A patrol robot's narrow welded chassis tub needs its floor, which also has to be the floor of a battery bay that crosses the tub and sticks out on both sides. Take the centre of the level underside as datum, x across and y along: the side plates' inner faces are at x = ±89.5 mm, and their lower edges run level to y = ±305 and then rise at 20° to the end bulkheads at y = ±400. The bay's walls stand on the floor with their outer faces at y = ±63; its end plates meet it at x = ±170, and a 12 kg battery slides in along x, from the +x side, on two nylon strips 2 mm thick that are bonded to the floor at y = ±40. Water that gets in must be let out between the wheels, at y = ±238, through openings that take standard 8 mm plugs; 60 are needed a year in a damp works.

One sheet of 2.5 mm S235 does both jobs. It is laser-cut as a cross: a strip 179 mm wide that fits between the side plates, and a middle part 340 by 126 mm that runs out under the whole bay. The battery's strips thus lie on an unbroken surface, with no seam where the bay leaves the tub.

Each end is bent up once by 20°, so that the underside follows the side plates' lower edges to the bulkheads and the weld runs along matching edges. Mild steel suits the welding, and laser and brake need no tooling for 60 a year. Two 8 mm holes on the centre line, at y = ±238, drain the two halves of the tub. With these alone, water that gets into the bay between them would stay under the battery, held back by the bay's walls. So the bay has a third 8 mm hole for the same plug, at x = -152, y = 0, between the strips and clear of the battery, whose inner end stops at x = -134. The sheet is coated after welding, together with the rest.

The part in build123d (millimetres):

```python
"""Tub floor. Heights count from the ground: the level underside, the brief's datum, lies at z = 105."""

import math
from build123d import *

UP = (Align.CENTER, Align.CENTER, Align.MIN)
CUT = Mode.SUBTRACT
WHEEL_Y = 238
SHEET = 2.5
TUB_X = 92
TUB_Y = 400
TUB_Z = 105
TUB_RISE_Y, TUB_RISE = 305, 20  # the floor's ends rise at this angle
TUB_IN = TUB_X - SHEET
DRAIN_D = 8
BAY_DRAIN_X = -152  # midway between the battery's inner end and the bay's
BATTERY = (310, 116, 200)
BATTERY_ROOM = 0.5
GLIDE = (320, 16, 2)
BAY_X = 170
BAY_HALF = BATTERY[1] / 2 + BATTERY_ROOM + GLIDE[2]


def tan(angle):
    return math.tan(math.radians(angle))


def folded(middle, t, plane):
    """The section of a sheet t thick along its middle line, bent at a radius of one thickness."""
    with BuildSketch(plane) as sketch:
        with BuildLine():
            FilletPolyline(*middle, radius=1.5 * t)
            offset(amount=t / 2, kind=Kind.INTERSECTION, side=Side.BOTH)
        make_face()
        for end, inner in ((middle[0], middle[1]), (middle[-1], middle[-2])):  # square ends
            with Locations(Location((*end, 0), math.degrees(math.atan2(end[1] - inner[1], end[0] - inner[0])))):
                Rectangle(t, 2 * t, align=(Align.MIN, Align.CENTER), mode=CUT)
    return sketch.sketch


def floor_line():
    z, y = TUB_Z + SHEET / 2, TUB_Y - 0.25
    end = z + (y - TUB_RISE_Y) * tan(TUB_RISE)
    return [(-y, end), (-TUB_RISE_Y, z), (TUB_RISE_Y, z), (y, end)]


with BuildPart() as floor:
    extrude(folded(floor_line(), SHEET, Plane.YZ), TUB_IN, both=True)
    with Locations((0, 0, TUB_Z)):  # the floor of the battery's bay
        Box(2 * BAY_X, 2 * (BAY_HALF + SHEET), SHEET, align=UP)
    with BuildSketch(Plane.XY.offset(TUB_Z)):
        with GridLocations(0, 2 * WHEEL_Y, 1, 2):
            Circle(DRAIN_D / 2)
        with Locations((BAY_DRAIN_X, 0)):  # the bay's walls cut it off from the other two
            Circle(DRAIN_D / 2)
    extrude(amount=SHEET, mode=CUT)

result = floor.part
```
